A lid is needed for the electronics room of a 39.6 mm servo motor, which bolts with its rear flat against a metal frame. Measured from that rear face, the housing's seam lies at 3.2 mm. Four housing posts on a 20 mm square have 5 mm shoulders at 0.8 and 3.6 mm noses that reach to 0.1; the frame's M2.5 screws enter them and squeeze the lid. Two M2 screws, with heads 3.8 across and 2 high, go into the housing at x = ±17. A switch of 5.4 × 6.4, centred at y = 8.4, reaches down to 0.9 and must be worked from outside. A plug socket 6.6 wide reaches down to 1.35 and opens at y = −17.8, where the housing has a flat 18.4 from the axis. At the seam the housing's room is 36.6 across, less a 5.8 mm boss round each M2 screw, and is open over 10.8 mm at the flat; the lid continues that outline. Quantity: 2,000 a year.

The post shoulders fix the floor at 0.8 mm. That is enough, because the frame backs it and the screws clamp it at four places. The room above is 2.4 deep, which clears the switch by 0.1.

Aluminium 6061-T6 suits a thin floor under clamping; the rim is turned and the inside milled. Holes of 3.7 mm fit the noses with 0.05 a side, so the posts locate the lid. The small screws only hold it until it is mounted. Their 4.1 mm counterbores are 2.1 deep, which sinks the heads 0.1 below the face and leaves 1.1 mm under them, in bosses left standing in the room. A 6 × 7 mm window gives access to the switch. The rim is cut flat at 18.4 to follow the housing and is open over 10.8 mm for the plug.

CAD program (build123d, mm):

```python
"""Rear cover. Closes the board's room; the posts' noses locate it and their shoulders back it. z = 0 at the rear face."""

from build123d import *

BODY_D = 39.6
COVER_T = 3.2
BODY_R = BODY_D / 2
MOUNT_PITCH = 20
NOSE_HOLE_D = 3.7
COVER_SCREW_PITCH = 34
COVER_BOSS_D = 5.8
COVER_CLEAR_D, COVER_CBORE_D, COVER_CBORE_DEPTH = 2.2, 4.1, 2.1
COVER_FLOOR, COVER_CHAMFER = 0.8, 0.5
WINDOW_W, WINDOW_L, WINDOW_Y, WINDOW_R = 6, 7, 8.4, 0.8
FLAT_Y = 18.4
PORT_W = 10.8
ROOM_D = 36.6
POCKET_R = 1.6
POSTS = [(sx * MOUNT_PITCH / 2, sy * MOUNT_PITCH / 2) for sx, sy in ((1, 1), (-1, 1), (-1, -1), (1, -1))]
COVER_SCREWS = [(sx * COVER_SCREW_PITCH / 2, 0) for sx in (1, -1)]


def round_corners(sketch, radius):
    """Rounds the outward corners of an outline, as a cutter of that radius leaves a pocket."""
    return offset(offset(sketch, -radius, mode=Mode.PRIVATE), radius, mode=Mode.PRIVATE)


def room_outline():
    """The room for the board, alike in housing and cover: round, less the two screw bosses, and open at the flat."""
    with BuildSketch(mode=Mode.PRIVATE) as room:
        Circle(ROOM_D / 2)
        with Locations(*COVER_SCREWS):
            Circle(COVER_BOSS_D / 2, mode=Mode.SUBTRACT)
        Rectangle(PORT_W, BODY_D * 0.6, align=(Align.CENTER, Align.MAX))
    return round_corners(room.sketch, POCKET_R)


def cover_outline():
    with BuildSketch(mode=Mode.PRIVATE) as outline:
        Circle(BODY_R)
        with Locations((0, -FLAT_Y)):
            Rectangle(BODY_D, BODY_D, align=(Align.CENTER, Align.MIN), mode=Mode.INTERSECT)
    return outline.sketch


with BuildPart() as cover:
    extrude(cover_outline(), COVER_T)
    chamfer(cover.edges().group_by(Axis.Z)[0], COVER_CHAMFER)
    extrude(Pos(0, 0, COVER_FLOOR) * room_outline(), COVER_T, dir=(0, 0, 1), mode=Mode.SUBTRACT)
    with BuildSketch():
        with Locations((0, WINDOW_Y)):
            RectangleRounded(WINDOW_W, WINDOW_L, WINDOW_R)
        with Locations(*POSTS):
            Circle(NOSE_HOLE_D / 2)
    extrude(amount=COVER_FLOOR, mode=Mode.SUBTRACT)
    with Locations(Plane.XY.reverse()), Locations(*COVER_SCREWS):
        CounterBoreHole(COVER_CLEAR_D / 2, COVER_CBORE_D / 2, COVER_CBORE_DEPTH)

result = cover.part
```
